- Keeps the battery pack of a robotic mower from rattling in its bay.
- The pack is 52 x 132 x 44 mm with 4 mm corners and weighs 0.6 kg. It rests on a hatch below.
- Above its flat top is the bay's flat roof, 2.8 mm away. Moulding scatter can change that gap by 0.5 mm either way.
- Worst load: a 10 g jolt upward.
- The bay is closed against water but gets damp, and sees 0 to 60 °C.
- It must come out with the pack when the pack is changed.
- 50,000 a year.

The part has to fill a gap that varies from 2.3 to 3.3 mm and still push back. A 4 mm foam sheet does this: it is squeezed by 30% at the nominal gap, and by 17 to 42% at the extremes. A rigid spacer would either rattle or load the hatch.

The pad is 40 × 110 mm, which stays 6 mm inside the pack's long edges and 11 mm inside its ends, so it can be stuck on by hand without overhanging. A 10 g jolt on 0.6 kg is 59 N. Over about 4,390 mm² that asks for 13 kPa, which the foam grade must still give at its least squeeze, 17%; otherwise the pack lifts off the hatch where the gap is widest.

It is cut from sheet with a steel-rule die. The 4 mm corners leave no sharp tips to peel. It is glued to the pack, so both come out together.

The part in build123d (millimetres):

```python
"""Battery pad."""

import math
from build123d import *

FOAM_T = 4


def rect(x0, x1, y0, y1, r=0):
    return [(x0, y0, r), (x1, y0, r), (x1, y1, r), (x0, y1, r)]


def around(x, y, length, width, r=0):
    return rect(x - length / 2, x + length / 2, y - width / 2, y + width / 2, r)


def outline(corners, grow=0, z=0):
    """The closed sketch through corners (x, y, radius) at height z, set outward by grow."""
    points, count = [Vector(c[0], c[1], z) for c in corners], len(corners)
    sense = math.copysign(1, sum(a.X * b.Y - b.X * a.Y for a, b in zip(points, points[1:] + points[:1])))
    sides = [points[(k + 1) % count] - points[k] for k in range(count)]
    ways = [side.normalized() for side in sides]
    turns = [math.atan2(ways[k - 1].cross(ways[k]).Z, ways[k - 1].dot(ways[k])) for k in range(count)]
    wanted = [min((c[2] if len(c) > 2 else 0) * abs(math.tan(turns[k] / 2)), sides[k].length, sides[k - 1].length) for k, c in enumerate(corners)]
    fits = [min(1, 0.96 * sides[k].length / max(wanted[k] + wanted[(k + 1) % count], 1e-6)) for k in range(count)]
    arcs = []
    for k, point in enumerate(points):
        before, after, half = ways[k - 1], ways[k], abs(math.tan(turns[k] / 2))
        out = [Vector(w.Y, -w.X) * sense for w in (before, after)]
        corner = point + (out[0] + out[1]) * (grow / (1 + out[0].dot(out[1])))
        reach = wanted[k] and max(wanted[k] * min(fits[k], fits[k - 1]) + grow * sense * math.tan(turns[k] / 2), 0.3 * half)
        arcs.append((corner - before * reach, corner + after * reach, before, reach))
    edges = []
    for k, (start, end, way, reach) in enumerate(arcs):
        if reach:
            edges.append(Edge.make_tangent_arc(start, way, end))
        edges.append(Edge.make_line(end, arcs[(k + 1) % count][0]))
    return Wire(edges)


def prism(plan, z0, z1, grow=0):
    return Solid.extrude(Face(outline(plan, grow, z0)), (0, 0, z1 - z0))


def put(*solids):
    add(list(solids), clean=False)


with BuildPart() as pad:
    put(prism(around(0, 0, 40, 110, 4), 0, FOAM_T))

result = pad.part
```
